- Stops the roller of a small oil pump from drifting off its eccentric toward the ball bearing beside it.
- Sits on a 10 mm journal, in a 2 mm gap between the bearing and the eccentric's end face, and turns with the shaft, at 12,000 rpm under full load and about 19,000 rpm at idle.
- Ball bearing, on one side: the inner ring turns too and reaches 15.1 mm diameter. Outer ring and shield stand still and start at 15.7 mm.
- Roller, on the other side: a ring 14.1 mm inside and 22 outside, centred 1.5 mm off the shaft's axis, with 0.4 mm of end play. It rubs on the washer.
- Housing bore round it: 26 mm at the bearing, 27 mm from the middle of the gap on.
- The load is only the roller's side drift; everything is flooded with oil.
- 3,000 a year.

A plain disc can't do this. It has to be wide enough to catch the roller, yet may touch only the part of the bearing that turns with it. So the washer has a step.

Toward the bearing it is 14 mm across, which stays on the inner ring. Toward the roller it widens to 21 mm. The roller's inner edge swings out to 8.6 mm from the axis, so the washer still overlaps it by 1.9 mm on that side. Its rim clears the housing by 3 mm.

Half of the 2 mm thickness is the step, which keeps the wide part 1 mm from the standing outer ring. The other half is the flange.

The roller's rim rubs on it at up to 1,990 x 0.011 = 22 m/s, at idle. I turn it from C45, harden it and grind both faces, so it wears slowly and sits square. The bore is 10.1 mm and slips over the journal.

CAD program (CadQuery, mm):

```python
"""Thrust washer. Keeps the roller on the cam and bears on the ball bearing's inner ring only"""

import cadquery as cq

THRUST_D = 21

# (radius, z) about Z
washer = (
    cq.Workplane("XZ")
    .polyline([(5.05, 0), (7, 0), (7, 1), (THRUST_D / 2, 1), (THRUST_D / 2, 2), (5.05, 2)])
    .close()
    .revolve(360, (0, 0, 0), (0, 1, 0))
)

result = washer
```
